On top of a water swivel sits the arm that holds a robot's supply hose. This part joins the arm's clamp to the swivel.

From the swivel's axis, with x along the arm:

- The swivel ends in an M18 × 1 stud above a 22 mm shoulder. A nut, 24 mm across flats and 4 mm high, goes on top. The stud stands 14.5 mm above the shoulder.
- The arm's clamp is a bought shaft support with a base 16 mm long and 48 mm wide, centred at x = 42 mm. Two M5 × 14 screws go down through its 8 mm thick feet, 38 mm apart.
- The hose pulls down with 25 N at x = 489 mm.
- Screws must go in from above only.
- Rain and spray; 200 a year.

Everything here bolts to flat faces, so a laser-cut plate of 6061 will do, and its thickness is the main choice.

The arm bends it with 25 N × 489 mm = 12.2 N m. The weakest section crosses the 18.3 mm hole, where 31.7 mm of the 50 mm width remains. At 5 mm thick that gives 12,200 / 132 mm³ = 92 MPa, well within the alloy.

The clamp tips on its front edge, 8 mm from its screws, so each screw pulls with about 690 N. The two holes are tapped M5 through the plate's full 5 mm, so no nuts are needed below, and a 14 mm screw fills the thread.

The outline is 70 × 50 mm. It runs from 18 mm behind the axis, which backs the whole nut, to 52 mm ahead, just past the clamp's base.

CAD program (FreeCAD, mm):

```python
"""Head plate."""

import FreeCAD as App
import Part
from FreeCAD import Vector

UNION_THREAD = 18
HEAD_PLATE_X, HEAD_PLATE_W, HEAD_PLATE_T = (-18, 52), 50, 5
SUPPORT_X = 42
SUPPORT_SCREWS = 38
SIDES = (1, -1)  # left, right
SUPPORT_HOLES = [(SUPPORT_X, s * SUPPORT_SCREWS / 2) for s in SIDES]

plate = Part.makeBox(
    HEAD_PLATE_X[1] - HEAD_PLATE_X[0],
    HEAD_PLATE_W,
    HEAD_PLATE_T,
    Vector(HEAD_PLATE_X[0], -HEAD_PLATE_W / 2, 0),
)
corners = [e for e in plate.Edges if abs(e.CenterOfMass.z - HEAD_PLATE_T / 2) < 0.01]
plate = plate.makeFillet(2, corners)

holes = [Part.makeCylinder((UNION_THREAD + 0.3) / 2, HEAD_PLATE_T + 2, Vector(0, 0, -1))]
for x, y in SUPPORT_HOLES:
    holes.append(Part.makeCylinder(5 / 2, HEAD_PLATE_T + 2, Vector(x, y, -1)))
plate = plate.cut(holes)

result = plate
Part.show(result)
```
